This panel closes the back of a factory robot. It carries the controls and the charging contacts, and comes off when the battery is changed. We build 300 a year.

Heights are above the floor, sides from the centre line, seen from the front (+ is the robot's left).
- Body opening: 406 mm wide, with flanges either side that have M5 threads at ±215, heights 150, 260 and 370. The panel may reach from 105 to 404 mm in height.
- 22 mm switches at +115/308 and -165/370.
- M16 barrels at -115/240, -115/308, 0/225 and ±150/200.
- Contact block: 140 x 60 mm outside, centred at 0/170. Its live screw ends stick through within 80 x 40 mm. It is held from inside at 120 x 36.
- Docking presses on the block with 20 N; the dock's pins have 10 mm of spring travel.
- Electronics inside lose about 80 W and need air.

Everything here is a hole in a flat cover, so the panel is one laser-cut sheet without a bend. I take 2 mm 5052: light to lift off, free of rust where paint gets chipped, and stiff enough for hand-pressed switches.

At 454 x 299 mm it overlaps the body's opening by 24 mm a side. The six screw holes are 6.5 mm for M5, to suit a welded body.

Switches get 22.3 mm holes and the barrels 16.3 mm. Behind the contact block is an opening of 96 x 50 mm, which keeps the metal at least 5 mm from the live ends; the block covers it from outside.

Sixteen slots of 56 x 4 mm sit near the top, where warm air gathers. They are too narrow for a finger.

Docking bends the sheet: over 430 mm between screws, 20 N gives 2.4 mm, and somewhat more with the cut-outs. The pins' 10 mm of travel takes that up.

CAD program (CadQuery, mm):

```python
"""Rear panel."""

import cadquery as cq

SIDES = (1, -1)

REAR_T = 2
REAR_Y = 332
SKIRT_Z = 105
RIM_Z = 404
BUTTON_D = 22
REAR_HALF, REAR_SCREWS = 227, [(s * 215, z) for s in SIDES for z in (150, 260, 370)]
REAR_FACE = REAR_Y + REAR_T
SWITCH_AT = (115, 308)
SOCKET_AT = (-115, 240)
ANTENNA_AT = (-115, 308)
SOCKET_D = 16
RELEASE_AT, RECEIVER_AT, SONARS_AT = (-165, 370), (0, 225), [(s * 150, 200) for s in SIDES]
SOCKETS_AT = [SOCKET_AT, ANTENNA_AT, RECEIVER_AT, *SONARS_AT]
DOCK_Z = 170
DOCK_OPENING = (96, 50)
DOCK_SCREWS = (120, 36)


def rear(z=0):
    """A workplane on the rear face, its origin at height z."""
    return cq.Workplane("XZ", origin=(0, REAR_FACE, z))


panel = (
    rear((SKIRT_Z + RIM_Z) / 2)
    .rect(2 * REAR_HALF, RIM_Z - SKIRT_Z)
    .extrude(REAR_T)
    .edges("|Y")
    .fillet(3)
)

screws = rear().pushPoints(REAR_SCREWS).circle(3.25).extrude(REAR_T)
buttons = rear().pushPoints([SWITCH_AT, RELEASE_AT]).circle(BUTTON_D / 2 + 0.15).extrude(REAR_T)
sockets = rear().pushPoints(SOCKETS_AT).circle(SOCKET_D / 2 + 0.15).extrude(REAR_T)
dock = rear(DOCK_Z).rect(*DOCK_OPENING).extrude(REAR_T).edges("|Y").fillet(4)
dock_screws = rear(DOCK_Z).rarray(*DOCK_SCREWS, 2, 2).circle(2.4).extrude(REAR_T)
vents = rear(360).rarray(70, 10, 4, 4).slot2D(56, 4).extrude(REAR_T)

result = (
    panel.cut(screws)
    .cut(buttons)
    .cut(sockets)
    .cut(dock)
    .cut(dock_screws)
    .cut(vents)
)
```
